The caster wheel of a 230 kg field robot turns on two 6004 ball bearings between the legs of a steel fork. It needs a fixed axle, 30 a year.

From the middle of the wheel:
- bearings, 20 mm bore and 12 mm wide, from 28 to 40 mm on each side;
- fork legs, 6 mm thick, inner faces at 56 mm, each with an 11 mm hole for an M10 bolt;
- loose spacers between bearing and fork, 0.3 mm short of the fork.

The wheel load reaches 1.1 kN in any direction square to the axle. Tightening must not squeeze the bearings, and the wheel must come out without spreading the fork. The axle works in wet soil.

An axle that passes through the fork would need 20 mm holes in its legs. I make it shorter than the gap and bolt it from both ends, so the wheel drops out between the legs once two bolts are removed.

The length is 111.8 mm in a 112 mm gap. The bolts draw the fork legs in by 0.1 mm on each side until they seat on the axle's ends. The spacers are shorter still, so no clamp force reaches the bearings.

The diameter is 19.99 mm, a sliding fit in the bearings. Half the load acts 22 mm from the fork: 550 N × 22 mm = 12 N m, or 15 MPa on a 20 mm bar.

The outside is turned from C45 in one chucking with a centre; the axle is then turned round to face, drill and tap its second end. Each end is tapped M10 to 19 mm deep and has a 0.5 mm chamfer. Zinc plating protects it from wet soil. At 8 µm thick it adds 0.016 mm to the diameter, so the bar is turned to 19.974 mm and measures 19.99 mm once plated.

CAD program (FreeCAD, mm):

```python
"""Caster axle."""

import FreeCAD as App
import Part
from FreeCAD import Vector

PITCH = {3: 0.5, 4: 0.7, 5: 0.8, 6: 1, 8: 1.25, 10: 1.5, 12: 1.75, 16: 2}
CASTER_AXLE_THREAD = 19
FORK_INSIDE = 112
SIDES = (-1, 1)


def blind_threads(spot, size, depth, direction):
    """Tapped to the depth, drilled three pitches deeper."""
    thread = Part.makeCylinder(size / 2, depth, spot, direction)
    drill = Part.makeCylinder((size - PITCH[size]) / 2, depth + 3 * PITCH[size], spot, direction)
    return [thread, drill]


def turn(profile):
    """Revolves a profile of (radius, z) about z."""
    points = [Vector(x, 0, z) for x, z in profile]
    face = Part.Face(Part.makePolygon(points + points[:1]))
    return face.revolve(Vector(0, 0, 0), Vector(0, 0, 1), 360)


r, end = 9.995, FORK_INSIDE / 2 - 0.1
axle = turn([(0, end), (r - 0.5, end), (r, end - 0.5), (r, 0.5 - end), (r - 0.5, -end), (0, -end)])
for side in SIDES:
    for hole in blind_threads(Vector(0, 0, side * end), 10, CASTER_AXLE_THREAD, Vector(0, 0, -side)):
        axle = axle.cut(hole)

result = axle.removeSplitter()
Part.show(result)
```
